Along each side of the truck runs a flat steel rubbing strip, 3 mm thick, 65 mm high and 1,296 mm long, with its lower edge 55 mm above the floor. At the rear it meets a rubber safety edge, whose bottom lip is 6 mm high and stands out to 650 mm from the truck's centre line. We want that lip line carried on along the strip, whose outer face is at 639 mm. Please design the piece that does it. It gets scraped by pallets and kerbs, indoors. The strip is already flat and drilled, with 9.5 mm screw heads centred 55 mm above its lower edge. Our press brake folds no more than 1.2 m. We need 400 a year.

The obvious lip is a fold along the strip's lower edge, but the strip is 1,296 mm long and the brake stops at 1,200. So the lip becomes a separate flat bar, welded to the strip's outer face.

I take 10 x 6 mm bar in S235 and saw it to length. Lying flat, it is 6 mm high like the rubber lip, and stands out to 649 mm, 1 mm inside it, so that nothing catches at the joint.

The bar is 1,290 mm long and stops 3 mm short of the strip at each end. That leaves room for the weld to turn the corner without growing past the strip. Its top is far below the screw heads. It has no holes and no machining, and is painted.

The model, in build123d:

```python
"""Strip lip."""

from math import radians, sin, tan
from build123d import *

HALF_WIDTH = 635
PANEL_T = 2
FRAME_T = 12
BAND_T = 15
INSIDE = PANEL_T + FRAME_T
INNER_X = HALF_WIDTH - INSIDE
BASE_X = INNER_X + BAND_T
BELLY_Z = 55
BAND_END_Y = 214
STRIP_T = 3
STRIP_END_Y = 1510
STRIP_LIP = (10, 6)
UP = (0, 0, 1)
RIGHT = (1, 0, 0)
AHEAD = (0, 1, 0)


def edges_through(points, closed=True):
    """Lines through points (u, v); a third number rounds that corner."""
    spans = []
    for k, point in enumerate(points):
        here = Vector(point[:2])
        if len(point) == 2:
            spans.append((here, None, here))
            continue
        back, on = ((Vector(points[i % len(points)][:2]) - here).normalized() for i in (k - 1, k + 1))
        half, r = radians(back.get_angle(on)) / 2, point[2]
        spans.append((here + back * (r / tan(half)), here + (back + on).normalized() * (r / sin(half) - r), here + on * (r / tan(half))))
    edges = []
    for k, (start, middle, end) in enumerate(spans):
        if middle is not None:
            edges.append(Edge.make_three_point_arc(start, middle, end))
        following = spans[(k + 1) % len(spans)][0]
        if (closed or k + 1 < len(spans)) and (following - end).length > 1e-5:
            edges.append(Edge.make_line(end, following))
    return edges


def outline(points):
    return Face(Wire(edges_through(points)))


def oblong(u0, u1, v0, v1, r=0):
    return [(u, v, r) if r else (u, v) for u, v in ((u0, v0), (u1, v0), (u1, v1), (u0, v1))]


def plate(axis, start, end, points, mode=Mode.ADD):
    """Extrudes an outline along x (points are y, z), y (x, z) or z (x, y)."""
    plane, way = {"x": (Plane.YZ.offset(start), RIGHT), "y": (Plane.XZ.offset(-start), AHEAD), "z": (Plane.XY.offset(start), UP)}[axis]
    extrude(plane * (points if isinstance(points, Face) else outline(points)), end - start, dir=way, mode=mode)


def block(x0, x1, y0, y1, z0, z1, mode=Mode.ADD):
    plate("z", z0, z1, oblong(x0, x1, y0, y1), mode)


with BuildPart() as part:
    block(BASE_X + STRIP_T, BASE_X + STRIP_T + STRIP_LIP[0], BAND_END_Y + 3, STRIP_END_Y - 3, BELLY_Z, BELLY_Z + STRIP_LIP[1])

result = part.part
```
